Needed: 200 plates a year to join a drone's gas sampler to the four posts that it hangs from. From the plate's centre, the posts stand at (±44, ±45) mm above it and take M3 screws from below. The sampler's flat top lies against the underside; it is 84 mm wide across x, longer than the plate along y, and has M3 threads at (±26, ±25) mm. Sampler and mountings weigh up to 1.5 kg, and a landing can triple that to about 45 N. The plate flies in salt air, and its mass counts against payload.

The posts stand just outside the sampler's edge, at 44 mm against 42, so their screw heads overlap its top. They must be sunk flush into the underside. A 3 mm plate is thick enough for an M3 countersink of 6.8 mm.

Each corner carries 11 N over 27 mm from post to sampler screw, or 0.3 N m. If only 20 mm of the width takes it, the stress is 10 MPa. Phenolic laminate bears that, doesn't corrode, and has about half the density of aluminium.

The outline is 100 × 102 mm, which keeps 6 mm from each post's centre to the edge. The middle carries little, so a 36 × 70 mm window takes it out, leaving about 6 mm beside the sampler's screw holes. Outline, window and holes are routed from sheet, and the countersinks are cut from the other face.

The model, in build123d:

```python
"""Hanger plate."""

from build123d import *

PLATE_T = 3
M3_CLEAR = 3.4
SINK_D = 6.8
PAYLOAD_POST_AT, BOX_SCREW_AT = (44, 45), (26, 25)
DOWN = (Align.CENTER, Align.CENTER, Align.MAX)


def corners(x, y):
    return [(x, y), (-x, y), (-x, -y), (x, -y)]


def bore(d, depth, lead=0):
    """A hole downward from each current location, with a lead-in or countersink."""
    Cylinder(d / 2, depth, align=DOWN, mode=Mode.SUBTRACT)
    if lead:
        Cone(d / 2, d / 2 + lead, lead, align=DOWN, mode=Mode.SUBTRACT)


x, y = PAYLOAD_POST_AT
with BuildPart() as p:
    with BuildSketch():
        RectangleRounded(2 * x + 12, 2 * y + 12, 6)
        RectangleRounded(36, 70, 8, mode=Mode.SUBTRACT)
        with Locations(*corners(*BOX_SCREW_AT)):
            Circle(M3_CLEAR / 2, mode=Mode.SUBTRACT)
    extrude(amount=PLATE_T)
    with Locations(Plane.XY.reverse()):
        with Locations(*corners(x, y)):
            bore(M3_CLEAR, PLATE_T, (SINK_D - M3_CLEAR) / 2)

result = p.part
```
